- Job: a cross member of a machine's welded steel base. It ties the two long sides together and holds up a 12 mm steel deck.
- Datum: middle of its length, top face.
- Ends: welded between members 50 mm high, whose inner faces are 1,140 mm apart.
- Deck: three M8 x 20 countersunk screws from above, at 0 and ±410 mm.
- Control panel: two M6 screws into the front face, at ±450 mm and 25 mm below the top.
- The same piece also serves upside down at the bottom of the base, and at the rear.
- Load: 2 kN spread over its length.
- Indoors; painted with the base.
- 120 a year, six to a machine.

Six identical rails to a machine make one drilled pattern worthwhile, even where some holes stay unused. I take S235 rectangular tube, 50 high, 40 wide and 4 thick: it matches the members it meets and welds without preparation.

Sawn to 1,140 mm, it carries 2,000 x 1,140 / 8 = 285 N m. At the middle deck hole, counting nothing for what is welded into it, the section modulus is about 6,100 mm³, so the stress is 47 MPa; the steel yields at 235.

A 4 mm wall holds only three turns of M8. The top therefore has three 16 mm holes and the front face two 12 mm holes, all through one wall, for threaded bushes that are welded in.  It is powder coated with the finished base.

CAD program (CadQuery, mm):

```python
"""Cross rail. The origin is the middle of the tube, 25 mm below the brief's datum on the top face; the front face looks toward -y."""

import cadquery as cq


def row(count, pitch, middle=0):
    return [middle + pitch * (k - (count - 1) / 2) for k in range(count)]


def both(half, middle=0):
    return middle - half, middle + half


WIDTH = 1220
TUBE_W, TUBE_H, TUBE_WALL, TUBE_R = 40, 50, 4, 5
WELD_BUSH = {6: 12, 8: 16}
SHORT_RAIL = WIDTH - 2 * TUBE_W
DECK_SCREW_X = row(3, 410)
BACKPLATE_HOLES = 900


def bore(d, depth, face, xs):
    """Flat-bottomed holes that sink from the face, at each x."""
    return face.pushPoints([(x, 0) for x in xs]).circle(d / 2).extrude(-depth)


def tube(length):
    """The frame's tube, centred on the origin: it runs along x, and its narrow side lies along y."""
    outer = cq.Workplane("XY").box(length, TUBE_W, TUBE_H).edges("|X").fillet(TUBE_R)
    inner = (
        cq.Workplane("XY")
        .box(length, TUBE_W - 2 * TUBE_WALL, TUBE_H - 2 * TUBE_WALL)
        .edges("|X")
        .fillet(TUBE_R - TUBE_WALL)
    )
    return outer.cut(inner)


def make_cross_rail():
    top = cq.Workplane("XY", origin=(0, 0, TUBE_H / 2))
    front = cq.Workplane("XZ", origin=(0, -TUBE_W / 2, 0))
    return (
        tube(SHORT_RAIL)
        .cut(bore(WELD_BUSH[8], TUBE_WALL, top, DECK_SCREW_X))
        .cut(bore(WELD_BUSH[6], TUBE_WALL, front, both(BACKPLATE_HOLES / 2)))  # for the backplate
    )


result = make_cross_rail()
```
